We need the swivelling stem for a mower's trailing wheel. Datum: the swivel axis, with heights from the ground.

Above, the stem turns in two flanged bushes of 8 mm bore, whose outer faces are at 140 and 161 mm. A thrust washer under the lower one is fixed to the stem, a grip ring sits over the upper one, and a push-on cap closes the top end at 186 mm.

Below, it carries a wheel 100 mm in diameter, centred under the swivel's plane, its axle 30 mm behind the swivel axis and 75 mm high. The wheel has two bearings of 8 mm bore, from 12 mm on the stem's side of its middle to 10 mm on the other. Its hub cap reaches 22 mm out on the stem's side. Upward load is 120 N at the wheel. Rain and fertiliser. One per mower, 1,000 a year.

Bushes and bearings both have 8 mm bores, so one bent rod can be swivel, crank and axle. The farthest corner of the crank is 46 mm from the load: 120 × 0.046 = 5.5 N m, at most 110 MPa. Bright 304 bar carries that without hardening, and it needs no plating where it runs in the bushes.

The crank steps 35 mm to the side. With bends of 12 mm radius, the axle is straight from 23 mm out, just clear of the hub cap at 22. The cross limb lies 124 mm high and passes the tyre with 3.5 mm to spare. The axle ends 14 mm past the wheel's middle, which leaves room for a grip ring outside the bearing. The thrust washer is TIG welded on.

The part in CadQuery (millimetres):

```python
"""Tail stem."""

import math
import cadquery as cq

TAIL_D = 8
TAIL_BEND = 12
TAIL_WHEEL_Z = 75
TAIL_STEM = [(0, 0, 186), (0, 0, 124), (0, -35, 124), (30, -35, TAIL_WHEEL_Z), (30, 14, TAIL_WHEEL_Z)]


def bent_rod(corners, d, radius):
    points = [cq.Vector(*c) for c in corners]
    edges = []
    start = points[0]
    for before, corner, after in zip(points, points[1:], points[2:]):
        back = (before - corner).normalized()
        ahead = (after - corner).normalized()
        setback = radius / math.tan(back.getAngle(ahead) / 2)
        bend_start = corner + back * setback
        bend_end = corner + ahead * setback
        edges.append(cq.Edge.makeLine(start, bend_start))
        edges.append(cq.Edge.makeTangentArc(bend_start, back * -1, bend_end))
        start = bend_end
    edges.append(cq.Edge.makeLine(start, points[-1]))
    path = cq.Wire.assembleEdges(edges)

    profile_plane = cq.Plane(origin=points[0], normal=points[1] - points[0])
    return cq.Workplane(profile_plane).circle(d / 2).sweep(path)


def make_tail_stem():
    return bent_rod(TAIL_STEM, TAIL_D, TAIL_BEND)


result = make_tail_stem()
```
